In a turbomolecular pump, rows of still vanes stand between spinning rows of blades. Near the inlet there are three such still rows. Sizes in mm.

- The rotor is one solid unit before the still rows go in. Between its discs the hub is 44 across, so each row must be put in from the side.
- Free height between two rotor discs: 12. Keep 1 clear above and below.
- The discs are solid out to at least 108 across; their blades reach from there to 180. The blades rise at 40° and lead with their upper edge, at 36,000 rpm.
- Gas must pass down through the blades' zone, but should not leak back nearer the hub.
- Spacer rings clamp the row between faces 10 apart, from 182 to 192 across, inside a skirt of 192.2.
- High vacuum; nothing may give off gas.
- 180 halves a year.

Since the rotor is whole when the row goes in, the row is split into two half rings that close round the hub.

Each half is milled from 6061-T6 plate, bare and cleaned for vacuum. It stands still, so it needs no stronger alloy. At 180 a year, milling avoids a press tool.

The half is 10 mm high, which leaves 1 mm to the discs above and below. Its rim, 182 to 192 mm across, is what the spacers clamp. Ten vanes join it to an inner ring 8 mm wide, from 92 to 108 mm across. That ring runs 1 mm from the solid discs and so throttles the gas that would leak back.

The vanes stand at 40° like the rotor's blades but lean the other way, to pass on downward what the blades throw at them. They are 1.2 mm thick. Seen from above, almost 4 mm stay open between them at the root, so a cutter of about 3 mm gets through and they can be milled from both sides.

The part in CadQuery (millimetres):

```python
"""Inlet stator half."""

import math
import cadquery as cq

# Inlet stage
high, angle, thick, root = 10, 40, 1.2, 54
vanes = 20  # of the stator
ROTOR_R = 90
BLADE_GAP = 1
BLADE_EDGE = 0.3
STATOR_RIM_R = 96
STATOR_HUB_W = 8  # the inner ring of a stator row, which runs as a gap seal between two discs


def half_ring(inner, outer):
    """Half a ring on the side of +y."""
    return (
        cq.Workplane("XZ")
        .moveTo(inner, 0)
        .rect(outer - inner, high, centered=False)
        .revolve(180, (0, 0, 0), (0, 1, 0))
    )


def blade_widths():
    """Seen from above: from a blade's middle to its edge, and to where its upper face begins to fall."""
    slope = math.tan(math.radians(angle))
    lean, half = high / 2 / slope, thick / math.sin(math.radians(angle)) / 2
    return lean + half - BLADE_EDGE / slope, lean - half


# A flat blade along x, from inside the hub ring into the rim
edge, crest = blade_widths()
tip = ROTOR_R + 2
blade = (
    cq.Workplane("YZ", origin=(root - 1, 0, 0))
    .polyline([
        (-edge, high - BLADE_EDGE),
        (-edge, high),
        (-crest, high),
        (edge, BLADE_EDGE),
        (edge, 0),
        (crest, 0),
    ])
    .close()
    .extrude(tip - root + 1)
)

half = half_ring(root - STATOR_HUB_W, root).union(half_ring(ROTOR_R + BLADE_GAP, STATOR_RIM_R))
count = vanes // 2
for k in range(count):
    half = half.union(blade.rotate((0, 0, 0), (0, 0, 1), 180 * (k + 0.5) / count))

result = half
```
